Please design the bond wire that takes load current off the chips in a power module. Seven lie side by side at 0.75 mm pitch in each of four cells, and a cell carries 50 A.

Each wire joins three aluminium or copper surfaces in line. Measured from the first bond's centre, at the chips' top face:

- transistor chip: 0 mm, chip edge at 5 mm
- diode chip: 13 mm, same height, chip edges 3.75 mm either side
- copper track: 23.5 mm, 0.4 mm lower

The chip edges are at up to 1,700 V to the wire, so stay at least 1 mm above them. Everything is covered in silicone gel. A copper bar passes 6 mm above the chips. The joints are made cold, by ultrasonic welding. Yearly need: 1.4 million.

Each wire carries 50 / 7 = 7.1 A. Soft aluminium welds ultrasonically to chip pads and copper alike, and a bonder can form it straight from the spool.

A diameter of 0.4 mm leaves 0.35 mm between neighbours at the given pitch. The longest free span is about 12 mm. With heat leaving only at its ends, its middle runs about 7 K warmer than the bonds, from I²ρL² / (8kA²) with ρ at 20 °C, and about 10 K with ρ at 125 °C.

One continuous wire makes all three joints, with a flat foot of 1.6 mm at each. Between feet it rises over 1.8 mm to a level loop. The loop's underside is 1.2 mm above the chips' top face, and it reaches that height before it crosses any chip edge. Its top is 1.6 mm above the chips, well below the copper bar. Bends have a 0.8 mm radius, twice the wire's diameter.

CAD program (CadQuery, mm):

```python
"""Power wire.

The origin lies midway between the two chip bonds, level with the chips' underside.
The brief's datum, the first bond's centre at the chips' top face, is at y = -6.5, z = 0.3.
"""

import cadquery as cq

JOINT_T = 0.1
CHIP_T = 0.3
IGBT_Y = -6.5
DIODE_Y = 6.5
BOND_SINK, LOOP_RUN, LOOP_R = 0.02, 1.8, 0.8
TRACK_BOND_Y = 17
POWER_WIRE = dict(d=0.4, foot=1.6, loop=1.7, bonds=[(IGBT_Y, CHIP_T), (DIODE_Y, CHIP_T), (TRACK_BOND_Y, -JOINT_T)])


def wire_path(wire):
    """Middle line in y, z: a flat foot at each bond and a loop from one to the next."""
    path = []
    for y, z in wire["bonds"]:
        heel, toe, low = y - wire["foot"] / 2, y + wire["foot"] / 2, z + wire["d"] / 2 - BOND_SINK
        path += [(heel - LOOP_RUN, wire["loop"]), (heel, low), (toe, low), (toe + LOOP_RUN, wire["loop"])]
    return path[1:-1]


wire = POWER_WIRE

path = wire_path(wire)
loop = cq.Wire.makePolygon([cq.Vector(0, y, z) for y, z in path]).fillet(LOOP_R)

result = cq.Workplane("XZ", origin=(0, *path[0])).circle(wire["d"] / 2).sweep(loop)
```
